This is the cylindrical wall of a furnace's pressure vessel, 12 a year, which sees 13.2 bar of argon, full vacuum and mercury vapour at up to 150 °C. Heights are from the vessel's underside: the wall is welded between a bottom plate whose top is at 17 and a flange of 350 bore whose underside is at 1180, and it must stay within 378 diameter to clear the bolt heads at both ends. Weld bosses of 32 diameter enter at 68° (heights 58.5, 181.5, 408.5, 531.5), at 82° (208.5, 381.5), at 108° (120, 295, 470), and at height 960 at 75°, 116°, 245° and 275°; a 20 mm gas inlet enters at 0°, height 100, and a 28 mm pump tube at 60°, height 860.

Mercury rules out aluminium and copper alloys, and everything is welded on, so I use stainless 304. A wall of 370/350 gives the flange's bore directly, but it is no standard pipe: the sizes either side are 355.6 and 406.4 outside. So it is rolled from 10 mm plate, with one long seam welded through from both sides. The seam lies at 180°, 64° from the nearest hole. The wall is 1163 mm long and is bored for its fittings after rolling.

The plain wall is lightly loaded: 1.32 x 175 / 10 = 23 MPa. With a joint factor of 0.7 for the long seam, that counts as 23 / 0.7 = 33 MPa. The holes and the flat bottom load it more. The closest bosses are those at 68° and 82°, 27 mm apart in height. Their centres are 50.6 mm apart at the bore, which leaves 18.6 mm of metal. If that strip alone carried the hoop load, it would see 23 x 50.6 / 18.6 = 63 MPa, still moderate for 304.

Thirteen holes of 32, one of 20 and one of 28 go through one side of the wall only. A weld from outside doesn't reach through 10 mm of square edge, so both ends have a 45° bevel from outside, 9 mm deep, which leaves a land of 1 mm at the bore. Then bottom and flange can be welded through the full 10 mm. That matters most at the foot, where the flat bottom bends the wall to an estimated 186 MPa.

CAD program (FreeCAD, mm):

```python
"""Vessel shell."""

import math
import FreeCAD as App
import Part
from FreeCAD import Vector

RIGHT = Vector(1, 0, 0)


def polar(r, degrees):
    return r * math.cos(math.radians(degrees)), r * math.sin(math.radians(degrees))


KF = {16: (30, 17.2, 20, 16, 58), 25: (40, 26.2, 28, 24, 20), 40: (55, 41.2, 44.5, 40, 32)}
VESSEL_OD, VESSEL_ID, VESSEL_L, VESSEL_Z = 370, 350, 1200, 320
BOTTOM_T = 17
FLANGE_T = 20
WELD_LAND = 1  # what the weld bevels leave of the ends, at the bore
GAS_INLET_Z = 420
GAS_INLET_D = 20
PAD_T = 28
HEATER_Z = VESSEL_Z + BOTTOM_T + PAD_T
ZONES = (150, 200, 150)
ZONE_Z = [HEATER_Z + sum(ZONES[:k]) for k in range(3)]
BOSS_D = 32
LEAD_ANGLES, COUPLE_ANGLE, LEAD_IN = (68, 82, 68), 108, 13.5
GAS_PORT_Z, GAS_PORT_ANGLES = 1280, (75, 116, 245, 275)  # exhaust valve, safety valve, hand vent, gauge
PUMP_ANGLE = 60
PUMP_PORT_Z = 1180
PUMP_D = KF[25][2]


def drill(shape, d, start, way, depth):
    return shape.cut(Part.makeCylinder(d / 2, depth, start, way))


def annulus(outer, inner, z0, z1):
    base = Vector(0, 0, z0)
    return Part.makeCylinder(outer / 2, z1 - z0, base).cut(Part.makeCylinder(inner / 2, z1 - z0, base))


LEADS = [(a, z) for a, z0, length in zip(LEAD_ANGLES, ZONE_Z, ZONES) for z in (z0 + LEAD_IN, z0 + length - LEAD_IN)]
COUPLES = [(COUPLE_ANGLE, z0 + length / 2) for z0, length in zip(ZONE_Z, ZONES)]
GAS_PORTS = [(a, GAS_PORT_Z) for a in GAS_PORT_ANGLES]

shell = annulus(VESSEL_OD, VESSEL_ID, BOTTOM_T, VESSEL_L - FLANGE_T)
land_r = VESSEL_ID / 2 + WELD_LAND
for z, way in ((BOTTOM_T, 1), (VESSEL_L - FLANGE_T, -1)):  # 45 degree weld bevels, from outside
    shell = shell.common(Part.makeCone(land_r, land_r + VESSEL_L, VESSEL_L, Vector(0, 0, z), Vector(0, 0, way)))
for angle, z in LEADS + COUPLES + GAS_PORTS:
    shell = drill(shell, BOSS_D, Vector(0, 0, z - VESSEL_Z), Vector(*polar(1, angle), 0), VESSEL_OD)
shell = drill(shell, GAS_INLET_D, Vector(0, 0, GAS_INLET_Z - VESSEL_Z), RIGHT, VESSEL_OD)
shell = drill(shell, PUMP_D, Vector(0, 0, PUMP_PORT_Z - VESSEL_Z), Vector(*polar(1, PUMP_ANGLE), 0), VESSEL_OD)

result = shell
Part.show(result)
```
